Lift-off doors on a cart hang on a steel shelf by magnets. This piece sits inside a door near its top edge, and holds one magnet.

Datum: the shelf's top face and its outer edge. The shelf is 4 mm thick.

- The inside of the door's skin is 20 mm outside the edge at shelf level, 16 mm at 15 mm above it, and 10 mm at 28 mm above it. It is straight along the shelf.
- The door's top edge is 30.5 mm above the shelf.
- Magnet: disc of 20 × 5 mm, which must lie flat on the shelf.
- A push on the closed door must not move it inward.
- Each door weighs under 0.6 kg and rests on two of these and two lower pieces.
- The door's place is set by shims before this piece is fixed to it.

240 are needed a year.

The piece links a flat shelf to a curved skin, and its outer face must follow that curve for a good glue joint. Printing in PA12 gives the curve for nothing, and needs no tool at 240 a year.

A foot 10 mm thick lies on the shelf and reaches 29 mm in from the edge. The magnet goes into a 20.2 mm pocket in its underside, 5 mm deep, so it is flush with the foot and touches the steel; 5 mm of plastic stays above it. Its centre is 15 mm inside the edge, so the whole disc is on the shelf.

Toward the door the block rises to 28 mm, just under the door's top edge. It is 44 mm wide, and its face stops 0.2 mm short of the skin to leave room for adhesive.

A 4 mm lip hangs down outside the shelf, 0.3 mm from its edge. When the door is pushed, the lip meets the steel.

The part in build123d (millimetres):

```python
"""Upper door lug, drawn at its height and reach in the cart: the shelf's top is z = 560, its outer edge is x = 287, and the lug's middle is y = 0."""

import math
from bisect import bisect
from functools import cache
from build123d import *

X, Y, Z = Vector(1, 0, 0), Vector(0, 1, 0), Vector(0, 0, 1)
CART_LENGTH, REAR_CORNER, FRONT_CORNER = 1075, 42, 180
COVER_WALL = 3
BOND_LINE = 0.2
WAIST = 212
DECK_SEAM_Z = 826
DECK_DRAFT = 3
FLANK = [(20, 334), (90, 348), (170, 354), (240, 354), (320, 347), (420, 335), (500, 322), (575, 306), (615, 284), (660, 243), (700, 221), (745, WAIST), (DECK_SEAM_Z, WAIST)]  # z, half width
TUBE = 40
SHELF = 4
LOW_RAIL_Z = 195
MID_RAIL_Z = 516
TOP_RAIL_Z = 750
LOW_SHELF_Z, HIGH_SHELF_Z, TOP_PLATE_Z = (z + TUBE + SHELF for z in (LOW_RAIL_Z, MID_RAIL_Z, TOP_RAIL_Z))


def at(point, way=Z, along=None):
    """A place whose z points along the way."""
    way = Vector(way)
    return Location(Plane(tuple(point), x_dir=along or (X if abs(way.X) < 0.9 else Y), z_dir=way))


def outline(corners):
    """A face in XY with these corners; a third number rounds its corner."""
    points, edges = [Vector(c[0], c[1]) for c in corners], []
    stops = []
    for k, corner in enumerate(corners):
        here, radius = points[k], corner[2] if len(corner) > 2 else 0
        back, ahead = (points[k - 1] - here).normalized(), (points[(k + 1) % len(points)] - here).normalized()
        half = math.radians(back.get_angle(ahead)) / 2
        stops.append([here + back * (radius / math.tan(half)), here + (back + ahead).normalized() * (radius / math.sin(half) - radius), here + ahead * (radius / math.tan(half))] if radius else [here])
    for stop, following in zip(stops, stops[1:] + stops[:1]):
        edges += [Edge.make_three_point_arc(*stop)] if len(stop) == 3 else []
        edges += [Edge.make_line(stop[-1], following[0])] if (stop[-1] - following[0]).length > 1e-4 else []
    return Face(Wire(edges))


def both_sides(half):
    """An outline from its right half."""
    return [*half, *((-c[0], *c[1:]) for c in reversed(half) if c[0])]


def oblong(x0, y0, x1, y1, radius=0):
    return [(x0, y0, radius), (x1, y0, radius), (x1, y1, radius), (x0, y1, radius)]


def prism(corners, plane, start, end, mode=Mode.ADD):
    """Feature: an outline on a plane, extruded from one offset to another."""
    face = outline(corners) if isinstance(corners, list) else corners
    extrude(plane.offset(start) * face, end - start, dir=plane.z_dir, mode=mode)


def holes(places, diameter, depth, above=0.0):
    """Feature: holes that go down each place's z."""
    add([place * Solid.make_cylinder(diameter / 2, depth + above, Plane.XY.offset(-depth)) for place in places], mode=Mode.SUBTRACT)


def flow(rows, x):
    """The values between rows, on curves that never overshoot them."""
    k = min(max(bisect([r[0] for r in rows], x) - 1, 0), len(rows) - 2)
    step = rows[k + 1][0] - rows[k][0]
    t, out = (x - rows[k][0]) / step, []
    for i in range(1, len(rows[0])):
        rates = [(b[i] - a[i]) / (b[0] - a[0]) for a, b in zip(rows, rows[1:])]
        p, q = [rates[0], *(2 * a * b / (a + b) if a * b > 0 else 0 for a, b in zip(rates, rates[1:])), rates[-1]][k:k + 2]
        out.append((1 + 2 * t) * (1 - t) ** 2 * rows[k][i] + t * (1 - t) ** 2 * step * p + t * t * (3 - 2 * t) * rows[k + 1][i] + t * t * (t - 1) * step * q)
    return out


def steps(start, end, count):
    return [start + (end - start) * k / count for k in range(count + 1)]


def lofted(faces):
    return Solid.make_loft([face.outer_wire() for face in faces])


FRONT = Plane((0, 0, 0), x_dir=X, z_dir=-Y)  # outlines in x and z; offsets run toward -y


def deck_lean(z):
    return max(z - DECK_SEAM_Z, 0) * math.tan(math.radians(DECK_DRAFT))


def half_width(z):
    return flow(FLANK, min(z, DECK_SEAM_Z))[0] - deck_lean(z)


@cache
def hull(inset=0.0):
    """The cart's outer body, or the room so far inside it."""
    sections = []
    for z in steps(FLANK[0][0], 960, 47):
        side = half_width(z) - inset * math.hypot(1, (half_width(z + 2) - half_width(z - 2)) / 4)
        front, nose = CART_LENGTH - inset - deck_lean(z), FRONT_CORNER - inset - deck_lean(z)
        sections.append(Pos(0, 0, z) * outline(both_sides([(side, inset, REAR_CORNER - inset), (side, front, nose)])))
    return lofted(sections)


LUG_WIDTH = 44
MAGNET_D = 20
MAGNET_HEIGHT = 5
DOOR_LUG_X = (316, 272)
SHELF_EDGE = (332, 287)


def lug_on_flank(corners, place=Pos(0, CART_LENGTH / 2, 0)):
    """Feature: a block whose outer face follows the inside of the flank."""
    prism(corners, FRONT, -LUG_WIDTH / 2, LUG_WIDTH / 2)
    add(place.inverse() * hull(COVER_WALL + BOND_LINE), mode=Mode.INTERSECT)


def door_lug(x, shelf, *place, edge=None):
    """Its magnet holds the door on a steel shelf, and its lip stops the door at the shelf's edge. A lifter in the gap under the door's lower edge draws it off."""
    with BuildPart() as lug:
        lug_on_flank([(x - 14, shelf), (360, shelf), (360, shelf + 28), (x + 20, shelf + 28), (x + 6, shelf + 10), (x - 14, shelf + 10)], *place)
        if edge:
            prism(oblong(edge + 0.3, shelf - SHELF, edge + 10, shelf), FRONT, -LUG_WIDTH / 2, LUG_WIDTH / 2)
        holes([at((x, 0, shelf), -Z)], MAGNET_D + 0.2, MAGNET_HEIGHT)
    return lug.part


result = door_lug(DOOR_LUG_X[1], HIGH_SHELF_Z, edge=SHELF_EDGE[1])
```
